You're designing the lower half of a drone's electronics bay, 500 a year. The seam with its hood is the datum plane: origin on the centre line, x to the tail, z up.

The hood's rim is 358 mm wide, runs back to x = 100 and tapers to a blunt tip at x = -176. Its M4 screws come down at (62, ±168) and (-110, ±80), onto a foam gasket. The shell sits over the top and front of a cross member, 108 × 70 mm, centred at (54, -49) and dropping 9.5° toward the tail. That offers M4 threads in its front wall at y ±90, at half its height. Four M6 button heads, 10.5 mm across and 3.3 mm high, also stand out of that wall, at y ±142 and 16 mm above and below its middle. On top, measured from its middle, M4 deck posts at (-40, ±80) and (22, ±76) and 24 mm lead ways at (18, ±112) pass through the shell.

Below the hood, find room for a 46 × 100 × 20 mm pump driver, a camera and a radar on M12 studs, with seats facing 40° and 74° down, and a 16 mm lead grommet. Spray and hosing come from all sides. Tools must be plain two-part ones.

The cross member fills the rear of the space, so the shell is a tray over its top that drops into a deep chin in front. The chin holds the pump driver. Camera and radar get flat facets at their own angles, each with a 12.5 mm hole.

PC-ABS, injection moulded, gives a tough skin of 2.5 mm. Every side leans so that the shell leaves a two-part tool straight down, and the holes that lie across the pull are drilled in a jig.

The rim carries a lip 2.5 mm wider than the wall, which gives the gasket a broader seat. Four tapered bosses stand under the hood's screws, each tied to the wall by a rib and bored for a threaded insert. They rise 1 mm above the rim, so the hood stops on them and the foam is squeezed by a set amount. Two screws in the front wall and the four deck posts hold the shell to the cross member.

Four 11.5 mm holes clear the M6 heads in that wall. Left bare, the 0.5 mm gap round each head lets in hosing water that creeps between shell and cross member. So before the hood goes on, each head and its gap are covered from inside with neutral-cure silicone that reaches 3 mm onto the shell all round. The lower two holes lie close against the side wall, and there the silicone runs up it. It is an alkoxy grade, as oxime ones can crack polycarbonate. Whoever takes the shell off has to cut the silicone, and lays it anew afterwards.

The model, in CadQuery:

```python
"""Nose shell."""

import math
import cadquery as cq

FRAME_Z = 562
END_X, END_RISE, FOLD_LEAN = 294, 57, 7  # how far the cross member's middle lies ahead of the drone's and below FRAME_Z; its drop toward the tail, in degrees from level
FRONT = cq.Location((-END_X, 0, FRAME_Z - END_RISE), (0, 1, 0), FOLD_LEAN)
NOSE = cq.Location((-350, 0, 552), (0, 1, 0), -2.5)  # the seam between nose shell and hood
CLEAR = {3: 3.4, 4: 4.5, 5: 5.5, 6: 6.6, 8: 8.4}
BOX_W = 108
BOX_H = 70
LEG_SCREW = (142, 16)
WINDOW_D = 24
GROMMET_D = 16
FRONT_WINDOW = (18, 112)
SHELL_WALL = 2.5
GASKET_T = 1
HOOD_SCREWS = [(62, 168, 90), (-110, 80, 134)]
NOSE_BACK = 100
NOSE_FACETS = [((100, 179, 0), 90, -8), ((20, 179, 0), 120, -12), ((-92, 114, 0), 134, -14), ((-176, 0, 0), 180, -8), ((NOSE_BACK, 0, 0), 0, -3),
               ((-166, 0, -62), 180, -40), ((-60, 100, -104), 112, -48), ((-123, 0, -122), 180, -74), ((0, 0, -138), 0, -90), ((0, 0, 60), 0, 90)]
CAMERA_ON, POD_ON, LEADS_AT = (5, 24), (7, 31), (-42, 0, -138)  # which facet of the nose, and how far down it
NOSE_SCREWS = (90, 0)
DECK_POSTS = [(-40, 80), (22, 76)]
STUD_HOLE = 12.5
X, Z = cq.Vector(1, 0, 0), cq.Vector(0, 0, 1)


def way(bearing, rise=0):
    b, r = math.radians(bearing), math.radians(rise)
    return cq.Vector(math.cos(r) * math.cos(b), math.cos(r) * math.sin(b), math.sin(r))


def both(x, y):
    return [(x, y), (x, -y)]


def four(x, y):
    return [(x, y), (-x, y), (-x, -y), (x, -y)]


def rod(at, along, d, length):
    return cq.Workplane(cq.Plane(at, normal=along)).circle(d / 2).extrude(length)


def cone(at, along, d, length, draft):
    """A pin or boss that narrows along its way by its draft."""
    tip = d / 2 - length * math.tan(math.radians(draft))
    return cq.Workplane(obj=cq.Solid.makeCone(d / 2, tip, length, cq.Vector(at), along))


def beyond(at, out):
    """All the space on the outer side of a plane."""
    return cq.Workplane(cq.Plane(at, normal=out)).rect(6000, 6000).extrude(6000)


def hole(at, along, d, depth, lead=1):
    return rod(cq.Vector(at) - along * lead, along, d, depth + lead)


def faceted(facets, radius, inset=0):
    """The body inside the facets and their mirror images, all edges rounded; with inset, the room inside a wall of that thickness."""
    core = cq.Workplane().box(2400, 2400, 2400)
    for (x, y, z), bearing, rise in facets:
        for side in (1, -1) if bearing % 180 else (1,):
            out = way(side * bearing, rise)
            core = core.cut(beyond(cq.Vector(x, side * y, z) - out * radius, out))
    skins = core.solids().shell(radius - inset).val().Shells()
    outer = max(skins, key=lambda s: s.Area())
    return cq.Workplane(obj=cq.Solid.makeSolid(outer))


def hood_screws():
    return [(x, s * y, s * bearing) for x, y, bearing in HOOD_SCREWS for s in (-1, 1)]


def nose_body(inset=0):
    corner = NOSE.inverse * FRONT * cq.Location((-BOX_W / 2 - inset, 0, BOX_H / 2 + inset))
    tray = cq.Workplane(cq.Plane(corner)).center(150, 0).rect(300, 500).extrude(-300)
    return faceted(NOSE_FACETS, 16, inset).cut(tray).cut(beyond((0, 0, 0), Z))


def facet_hole(number, down):
    """A stud hole on the nose's middle line, drilled from outside."""
    at, bearing, rise = NOSE_FACETS[number]
    return hole(cq.Vector(at) + way(bearing, rise - 90) * down, way(bearing, rise) * -1, STUD_HOLE, SHELL_WALL + 1)


def nose_holes():
    tray = [hole((x, y, BOX_H / 2), Z, d, SHELL_WALL + 1) for spot, d in [(FRONT_WINDOW, WINDOW_D), *[(p, CLEAR[4]) for p in DECK_POSTS]] for x, y in both(*spot)]
    tray += [hole((-BOX_W / 2, s * NOSE_SCREWS[0], NOSE_SCREWS[1]), X * -1, CLEAR[4], SHELL_WALL + 1) for s in (-1, 1)]
    tray += [hole((-BOX_W / 2, y, z), X * -1, 11.5, SHELL_WALL + 1) for y, z in four(*LEG_SCREW)]  # clear of the screw heads there; silicone stops the gaps from inside
    holes = [cq.Workplane(obj=h.val().moved(NOSE.inverse * FRONT)) for h in tray]
    holes += [facet_hole(*seat) for seat in (CAMERA_ON, POD_ON)]
    holes.append(hole(LEADS_AT, Z, GROMMET_D, SHELL_WALL + 1))
    holes += [hole((x, y, GASKET_T), Z * -1, 5, 9) for x, y, _ in hood_screws()]
    return holes


def nose_moulding():
    room = nose_body(SHELL_WALL)
    mid_wall = nose_body(SHELL_WALL / 2)
    rim = cq.Workplane().rect(600, 600).extrude(-SHELL_WALL)
    lip = faceted(NOSE_FACETS, 16, -2.5).intersect(rim)  # lip for the gasket
    shell = nose_body().union(lip).cut(room)
    for x, y, bearing in hood_screws():
        rib = (
            cq.Workplane(cq.Plane((x, y, -70), xDir=way(bearing), normal=(0, 0, 1)))
            .center(10, 0)
            .rect(20, 3.4)
            .extrude(69, taper=0.6)
        )
        boss = (
            cone((x, y, -70), Z, 10.5, 70 + GASKET_T, 0.6)
            .union(rib)
            .intersect(mid_wall.union(rod((x, y, -1), Z, 12, 3)))
        )
        shell = (
            shell.union(boss)
            .cut(cone((x, y, GASKET_T), Z * -1, 4.9, 12, 0.6))
            .cut(cone((x, y, GASKET_T), Z * -1, 4.9, 60, 0.6).intersect(room))
        )
    return shell


shell = nose_moulding()
for h in nose_holes():
    shell = shell.cut(h)

result = shell
```
